The law and the fitter both need a motor's ratings in plain sight for its whole life, in coolant mist and on a housing that gets hot; 1,000 motors a year. The place for them is the housing's flat side, where 92 mm are free along the motor and 126 mm in height. Nine grooves, 5 mm wide at a pitch of 10 mm, run along the motor through that side, the middle one at half height, so the metal is unbroken only beyond 42.5 mm above and below the middle.

Adhesive would hold mostly on the narrow lands between the grooves and would age in heat and mist, so the plate is pinned. Pins need solid metal, and that fixes the height: the holes lie 49 mm above and below the middle, 6.5 mm beyond the last groove's edge. Along the motor they are 62 mm apart.

The plate is 70 mm along the motor and 108 high, which leaves at least 4 mm around the holes' centres and fits the free area with room on all sides. The holes are 2.6 mm for 2 mm pins, so all four pins pass the plate freely and grip only in the housing.

It is aluminium 5052-H32, 0.8 mm thick, which doesn't rust and stays flat across the grooves. It is cut by laser with 3 mm corners, then tumbled, so no edge cuts a hand.

A blank plate would show none of the ratings it is there for, so they are engraved in its outer face: the supply, the lasting torque and current at standstill, the power at full speed, the protection, the insulation class and the mass. The type is 5 mm in size, so even its small letters are over 2 mm high, and six lines at a pitch of 10 mm take about 55 mm of the 98 mm between the upper and lower pins. A laser cuts them 0.2 mm deep, after the tumbling so that it can't blur them; 0.6 mm of metal stays beneath, and there is no ink for the coolant to lift.

The model, in build123d:

```python
"""Rating plate."""

from build123d import *

PLATE = (70, 108)
PLATE_PINS = (62, 98)
PLATE_T = 0.8
PIN_HOLE = 2.6
RATINGS = ["AC servo motor", "3 phases, 460 V", "39 N m, 23 A at 0 rpm", "9.6 kW at 3350 rpm", "IP65, class F", "62 kg"]
TYPE_SIZE, LINE_PITCH, ENGRAVING_DEEP = 5, 10, 0.2


def square_points(width, height):
    return [(sx * width / 2, sy * height / 2) for sx, sy in ((1, 1), (-1, 1), (-1, -1), (1, -1))]


PLATE_HOLES = square_points(*PLATE_PINS)
PLATE_R = 3
size = PLATE
radius = PLATE_R
holes = PLATE_HOLES

with BuildPart() as plate:
    with BuildSketch():
        RectangleRounded(*size, radius)
        with Locations(*holes):
            Circle(PIN_HOLE / 2, mode=Mode.SUBTRACT)
    extrude(amount=PLATE_T)
    # the ratings, engraved by laser in the outer face after tumbling
    with BuildSketch(Plane.XY.offset(PLATE_T)):
        for k, line in enumerate(RATINGS):
            with Locations((0, ((len(RATINGS) - 1) / 2 - k) * LINE_PITCH)):
                Text(line, TYPE_SIZE)
    extrude(amount=-ENGRAVING_DEEP, mode=Mode.SUBTRACT)

result = plate.part
```
